A bench instrument heats and cools samples from 0 to 100 °C with two thermoelectric modules, 40 x 40 x 4 mm, clamped between a 126 x 90 mm heat sink and a 126 x 85 mm aluminium plate with 3 mm corners. This part fills the rest of that 4 mm gap and keeps humid room air off the modules' cold faces, but must not hold the plate off them. Measured from the plate's centre, the modules sit at x = ±27 mm, four M3 clamping screws pass at (±27, ±33) mm, and four leads 1.6 mm thick run under it to the front edge at x = ±10 and ±44 mm. One thermal cut-out lies flush in the plate's underside and another in the sink's top, each 20 mm long, at x = 0, in a pocket 8.2 mm wide and 3.8 mm deep that runs 24 mm in from the front edge and is open there; yearly need 1,000.

To keep moist air out, the filling has to press on both faces, yet the modules must set the gap. A soft closed-cell silicone foam does both and stands 100 °C. It is 6 mm thick when free and is squeezed by a third, to 4 mm. Foam of 4 mm would only touch, and any unevenness would let air in. Over the leads it gives way further, to about 2.3 mm.

The outline follows the plate. Each module has a 41 mm square window, which leaves 0.5 mm round it for placing by hand and little room for damp air. The foam left between the windows is 13 mm wide, and 15.5 mm or more separates them from the outside, except at the cut-outs. The plate's pocket ends about 2.8 mm from the windows, and behind the cut-outs the gap is 7.8 mm high, and 11.6 mm where the two pockets overlap, more than the free foam fills. Silicone sealant must therefore fill both pockets round the cut-outs before the foam is laid. The 6 mm screw holes clear the M3 screws by 1.5 mm, so the foam does not drag on the threads.

A steel-rule die cuts outline, windows and holes in one stroke from sheet.

The model, in FreeCAD:

```python
"""Insulation."""

import FreeCAD as App
import Part
from FreeCAD import Vector

STACK_HOLES = (54, 66)
PELTIER = 40
FOAM_T = 6
PLATE_R = 3
BLOCK_D = 85
LEDGE_W = 126


def corners(pitch):
    return [(i * pitch[0] / 2, j * pitch[1] / 2) for i in (-1, 1) for j in (-1, 1)]


def rounded_block(length, width, radius, x=0):
    block = Part.makeBox(length, width, FOAM_T, Vector(x - length / 2, -width / 2, 0))
    upright = [e for e in block.Edges if e.BoundBox.ZLength > FOAM_T / 2]
    return block.makeFillet(radius, upright)


foam = rounded_block(LEDGE_W, BLOCK_D, PLATE_R)
for x in (-STACK_HOLES[0] / 2, STACK_HOLES[0] / 2):
    foam = foam.cut(rounded_block(PELTIER + 1, PELTIER + 1, 1, x))
for x, y in corners(STACK_HOLES):
    foam = foam.cut(Part.makeCylinder(FOAM_T / 2, FOAM_T, Vector(x, y, 0)))

result = foam
Part.show(result)
```
